Users slide the three glass doors of a laboratory balance to the rear and back by a small handle on each, with thumb and finger and up to 4 N. It sits on 3 mm glass over a 6.3 mm hole, from which an M6 stud projects 6.5 mm; on the side doors it may stand out 37 mm at most, and on the top door the edge of a cap, 9 mm higher than the glass and 160.5 mm behind the hole, must still let the door travel 135 mm. With 9,000 needed a year, it is handled with gloves and wiped with 70% ethanol.

A grip shaped to the fingers, in 9,000 pieces a year, calls for injection moulding. ABS stands the ethanol.

The handle rises 22 mm from an oval foot of 28 × 15 mm. The short side lies along the travel, so the top door runs 160.5 − 7.5 = 153 mm before the foot meets the cap. A push of 4 N at the tip pulls on the stud with 4 × 22 / 7.5 = 12 N, little for an M6 thread. The foot also covers the hole in the glass.

Above a narrow waist the grip widens to about 26 mm and thins into a blade that leans to the rear. A finger behind it is drawn in under the tip when the door is pulled shut. On the front, where the thumb pushes to open, a dish of 9.5 mm radius keeps it from sliding off the leaning face.

The M6 thread is 8 mm deep, so the stud does not bottom. Two small blind holes flank it in the foot.

The model, in CadQuery:

```python
"""Handle."""

import cadquery as cq

HANDLE_FOOT = (28, 15)
HANDLE_ROWS = [(2, 19, 12.5, 0), (7, 14.5, 10.5, 0), (12.5, 17.5, 7.2, 1), (18, 23, 4.8, 3), (23, 27, 2.4, 6)]  # height, width, thickness, lean
SIDES = (-1, 1)
PITCH, TAP_ROOM = {2: 0.4, 3: 0.5, 4: 0.7, 6: 1}, 1.5  # ISO coarse threads; drilled depth beyond the thread
HANDLE_TAP = (6, 8)  # thread, depth


def oval_loft(rows):
    """A smooth loft through ovals (height, width, thickness, lean)."""
    ovals = [
        cq.Workplane("XY", origin=(0, lean, z)).ellipse(width / 2, thick / 2).val()
        for z, width, thick, lean in rows
    ]
    return cq.Workplane(obj=cq.Solid.makeLoft(ovals))


# the dip between the two ears
dip = (
    cq.Workplane("XY")
    .cylinder(40, 40)
    .rotate((0, 0, 0), (1, 0, 0), 83)
    .translate((0, 0, HANDLE_ROWS[-1][0] + 38.5))
)

# blunts the ears
blunt = cq.Workplane("XY").box(25.6, 40, 22.2, centered=(True, True, False)).edges("|Y").fillet(1.8)

# thumb dish
dish = cq.Workplane("XY", origin=(0, -7.2, 21)).sphere(9.5)

# the oval foot
foot = oval_loft(
    [
        (z, share * HANDLE_FOOT[0], share * HANDLE_FOOT[1], 0)
        for z, share in ((0, 1), (2.5, 0.97), (4.3, 0.82), (5.3, 0.45))
    ]
)

thread, depth = HANDLE_TAP
handle = (
    oval_loft(HANDLE_ROWS)
    .cut(dip)
    .intersect(blunt)
    .cut(dish)
    .union(foot)
    .cut(cq.Workplane("XY").circle(thread / 2).extrude(depth))
    .cut(cq.Workplane("XY").circle((thread - PITCH[thread]) / 2).extrude(depth + TAP_ROOM))
    .cut(cq.Workplane("XY").pushPoints([(s * 8, 0) for s in SIDES]).circle(2.5 / 2).extrude(2.5))
)

result = handle
```
